Right half of a slide-in battery case for a toy airplane. Datum: middle of the case's lower front edge; y forward, z up, x = 0 the joint.

- Contents: cell 8 × 25 × 17, with a circuit 2 long ahead of it. Allow for swelling.
- Plug: body 3 × 4.6, facing forward through the front wall at y −3.5, z 14.5; needs 0.25 of float. Two collars, 5 × 5.4 and 1.35 apart, hold it to the wall from either side.
- Left half: tabs 3 × 1.1, 1.5 long, in front and rear walls at z 5.5, in floor and roof at y −23.
- Bay: 13.7 wide, ceiling at z 20.6, guides overhead at z 19.7, from x 4.1 to 5.2 each side. The case enters from below, 5.5 too far aft, then slides forward.
- Ledges each side from x 5.65, tops at z 17.3, y −8.7 to −14.1 and −27.7 to −33.1, carry it.
- A sprung bump, 5.6 wide, hangs to z 19.65 just behind y −16.5 and must lock it.
- Worked by a child's thumb from below.
- 100,000 a year.

The ledges leave 11.3 mm between them, so the case's body is 10.9 wide. With 1.1 mm ABS walls there is 8.7 inside: the cell, a film of glue and 0.6 to swell.

Above z 9.5 the front steps back 3.5 mm. The plug sits there, in a notch 0.25 larger all round, so it can find its socket. Two lugs stand out 1 mm to ride onto the ledges. Their front corners are ramped at 30 degrees, since a child will not hold the case level.

On the roof a rib 0.8 high passes under the bump. Its front slopes gently and its rear face stands at 55 degrees, so it closes more easily than it opens. Two ribs below, 2 mm deep, give the thumb a hold, and a flange at the bottom covers the gap beside the case.

All of this draws sideways from an injection mould parted at the joint. Notches take the other half's tabs and align the two for ultrasonic welding. Between flat faces the weld would be patchy, so this half has a ridge that melts, 0.3 high and 0.5 wide at its foot, along the middle of its walls at the joint. It stops 0.4 short of the tabs' notches and the plug's, so that the melt doesn't hold the plug fast. The other half's joint stays flat.

The part in FreeCAD (millimetres):

```python
"""Battery shell right."""

import math
import FreeCAD as App
import Part
from FreeCAD import Vector

DRAFT = 1
WALL, ROOT_R = 1.1, 0.25  # ABS fittings
PACK_WIDE = 10.9
PACK_LONG = 36
PACK_HIGH = 19.6
PACK_STEP, GRIP_Y, GRIP = (3.5, 9.5), (-6, -30), (2, 2)
LUG_Y, LUG_LONG, LUG_Z, LUG_OUT, LUG_HIGH = (-9, -28), 4, 17.4, 1, 1.4
LUG_RAMP = 0.8
LEAD_IN = 30
CLICK_Y, CLICK_HIGH, CLICK_LAND, CLICK_HOLD = -17, 0.8, 0.5, 55  # the rib's rear foot, height, crest and holding face
TAB, TAB_Y, TAB_Z = (3, 1.5), -23, 5.5  # a tab in each wall locates the shells
PACK_PLUG = (3, 7.5, 4.6)
PLUG_Z = 14.5
PLUG_FLOAT = 0.25
RIDGE, RIDGE_GAP = (0.5, 0.05, 0.3), 0.4  # the weld's ridge: width at foot and tip, height; and how far it stops short of the notches
TONGUE = (5.6, 15, 1.5)  # the bay's sprung tongue, which carries the bump; width, length, thickness: 3 N lift it over the rib


def tan(degrees):
    return math.tan(math.radians(degrees))


def outline(x, points, radius=0):
    """A polygon of (y, z) points at x; its corners can be round where they are square."""
    corners = [Vector(x, y, z) for y, z in points]
    if not radius:
        return Part.Face(Part.makePolygon(corners + corners[:1]))
    arcs = []
    for i, corner in enumerate(corners):
        back = (corners[i - 1] - corner).normalize()
        ahead = (corners[(i + 1) % len(corners)] - corner).normalize()
        middle = corner + (back + ahead) * (radius * (1 - math.sqrt(0.5)))
        arcs.append((corner + back * radius, middle, corner + ahead * radius))
    edges = []
    for arc, following in zip(arcs, arcs[1:] + arcs[:1]):
        edges.append(Part.Arc(*arc).toShape())
        edges.append(Part.LineSegment(arc[2], following[0]).toShape())
    return Part.Face(Part.Wire(edges))


def oblong(x, u0, u1, v0, v1, radius=0):
    return outline(x, [(u0, v0), (u1, v0), (u1, v1), (u0, v1)], radius)


def extrude(face, length):
    return face.extrude(Vector(length, 0, 0))


def extrude_drafted(face, length):
    """Extrude along x, with walls that lean inwards by the draft."""
    foot = face.OuterWire
    end = foot.makeOffset2D(-length * tan(DRAFT), 2).Wires[0]
    end.translate(Vector(length, 0, 0))
    return Part.makeLoft([foot, end], True, True)


def roots(shape, x):
    """The inside corners where walls stand on the floor at x."""
    return [edge for edge in shape.Edges if all(abs(v.X - x) < 0.001 for v in edge.Vertexes)]


def click_profile(y, z, way):
    """A tooth with its steep face at y: the pack's rib (way 1), or the tongue's bump that hangs behind it (-1)."""
    high = CLICK_HIGH + 0.3
    crest = CLICK_HIGH / tan(CLICK_HOLD)
    points = [(crest - high / tan(CLICK_HOLD), CLICK_HIGH - high), (crest, CLICK_HIGH), (crest + CLICK_LAND, CLICK_HIGH), (crest + CLICK_LAND + high / tan(LEAD_IN), CLICK_HIGH - high)]
    return outline(0, [(y + way * u, z + way * v) for u, v in points])


def pack_profile(inset):
    long, high = PACK_STEP
    return [(-inset, inset), (-inset, high - inset), (-long - inset, high - inset), (-long - inset, PACK_HIGH - inset), (inset - PACK_LONG, PACK_HIGH - inset), (inset - PACK_LONG, inset)]


def shell_room():
    """What the core forms in the right shell: the cell's room and the notch that holds the plug."""
    room = extrude_drafted(outline(0, pack_profile(WALL), 0.3), PACK_WIDE / 2 - WALL)
    notch = extrude(oblong(0, -PACK_STEP[0] - 2, -PACK_STEP[0] + 0.5, PLUG_Z - PACK_PLUG[2] / 2 - PLUG_FLOAT, PLUG_Z + PACK_PLUG[2] / 2 + PLUG_FLOAT), PACK_PLUG[0] / 2 + PLUG_FLOAT)
    return room.fuse(notch)


def battery_shell():
    half = PACK_WIDE / 2
    shell = extrude_drafted(outline(0, pack_profile(0), 0.8), half)
    # Flange that closes the bay, and two lugs that ride onto its ledges
    parts = [extrude(oblong(half - 0.5, 0.9 - PACK_LONG, -0.9, 0.1, WALL + 0.2), LUG_OUT + 0.7)]
    for y in LUG_Y:
        lug = [(y - LUG_LONG, LUG_Z), (y - LUG_RAMP / tan(LEAD_IN), LUG_Z), (y, LUG_Z + LUG_RAMP), (y, LUG_Z + LUG_HIGH), (y - LUG_LONG, LUG_Z + LUG_HIGH)]
        parts.append(extrude(outline(half, lug), LUG_OUT))
    # Thumb ribs below, click rib above
    for y in GRIP_Y:
        parts.append(extrude_drafted(oblong(0, y - GRIP[0] / 2, y + GRIP[0] / 2, -GRIP[1], WALL - 0.1, 0.8), half - 1))
    parts.append(extrude(click_profile(CLICK_Y, PACK_HIGH, 1), TONGUE[0] / 2))
    shell = shell.multiFuse(parts).removeSplitter()
    shell = shell.cut(shell_room()).removeSplitter()
    return shell.makeFillet(ROOT_R, roots(shell, half - WALL))


def shell_tabs(room):
    """The left shell's four tabs, or with room their notches in the right."""
    wide, thick = TAB[0] + room, WALL + room
    places = [(y, TAB_Z, thick, wide) for y in (-WALL / 2, WALL / 2 - PACK_LONG)]
    places += [(TAB_Y, z, wide, thick) for z in (WALL / 2, PACK_HIGH - WALL / 2)]
    return Part.makeCompound([extrude_drafted(oblong(0, y - long / 2, y + long / 2, z - high / 2, z + high / 2), TAB[1] + room) for y, z, long, high in places])


def weld_ridge():
    """The ridge along the middle of the walls; it melts into the left shell's flat joint."""
    foot, tip, high = RIDGE
    notch = PACK_PLUG[2] / 2 + PLUG_FLOAT + RIDGE_GAP
    outer, inner = [
        Part.makeLoft([outline(x, pack_profile((WALL + way * wide) / 2)).OuterWire for x, wide in ((0, foot), (-high, tip))], True, True)
        for way in (-1, 1)
    ]
    ridge = outer.cut(inner)
    # Breaks at the tabs' notches and at the plug's
    ridge = ridge.cut(shell_tabs(0.2 + 2 * RIDGE_GAP).translated(Vector(-1, 0, 0)))
    return ridge.cut(extrude(oblong(-1, -PACK_STEP[0] - WALL, -PACK_STEP[0], PLUG_Z - notch, PLUG_Z + notch), 2))


shell = battery_shell()
shell = shell.cut(shell_tabs(0.2))
shell = shell.fuse(weld_ridge()).removeSplitter()

result = shell
Part.show(result)
```
